This piece joins one castor to the round chassis of a hospital tower that is pushed by hand. Datum: the castor's swivel axis, with x pointing away from the tower.

- Chassis: a flat mild steel plate lying on top of this piece. Its rim crosses the x axis at x = -29.5 mm, and everything inward of that is covered.
- Castor: a flat plate 76 mm along x and 96 mm across, below this piece, with four holes for M8 at x = ±30, y = ±40 mm.
- The wheel touches the floor 36 mm from the swivel axis, in any direction.
- Load: 820 N on one wheel, which is the tower's weight plus a 250 N push down on its handle.
- Room: x from -115 to +60 mm.
- Wet floors and daily disinfectant.
- 1,200 a year.

The two inner castor screws lie right at the chassis rim, so no nut fits above them. The threads must be in this piece, and that sets its thickness: 9.53 mm plate gives an M8 more than its own diameter of thread.

Strength follows easily. With the wheel trailing outward, the lever to the rim is 29.5 + 36 = 65.5 mm, so 820 N gives 54 N m. Across the two inner holes, 100 mm of width remains: 54,000 / (100 × 9.53² / 6) = 36 MPa.

Mild steel welds to the chassis. Bare, it would rust under wet floors and disinfectant, so the two are painted together after welding, with the four threads masked. The piece reaches 72.5 mm under it, which leaves long edges for the fillets. It is 116 mm wide, 10 mm more than the castor plate on each side, and its corners are rounded to 8 mm because feet and door frames meet them. A flat laser-cut blank with four tapped holes needs no tool.

The model, in OpenSCAD:

```openscad
// Outrigger.

$fn = 96;

OUTRIGGER_T = 9.53;
CASTOR_R = 297;
CASTOR_PATTERN = [60, 80];
OUTRIGGER_IN = 195;
OUTRIGGER_OUT = 340;
OUTRIGGER_W = 116;
OUTRIGGER_CORNER = 8;

function corners(x, y) = [for (a = [-1, 1], b = [-1, 1]) [a * x / 2, b * y / 2]];

CASTOR_HOLES = corners(CASTOR_PATTERN[0], CASTOR_PATTERN[1]);

// Round holes in a sketch: diameter and places of each kind.
module pierced(holes) {
    difference() {
        children();
        for (kind = holes, place = kind[1])
            translate(place) circle(d = kind[0]);
    }
}

module outrigger() {
    linear_extrude(OUTRIGGER_T)
        pierced([[8, CASTOR_HOLES]])
            translate([(OUTRIGGER_IN + OUTRIGGER_OUT) / 2 - CASTOR_R, 0])
                offset(r = OUTRIGGER_CORNER)
                    square([OUTRIGGER_OUT - OUTRIGGER_IN - 2 * OUTRIGGER_CORNER,
                            OUTRIGGER_W - 2 * OUTRIGGER_CORNER], center = true);
}

outrigger();
```
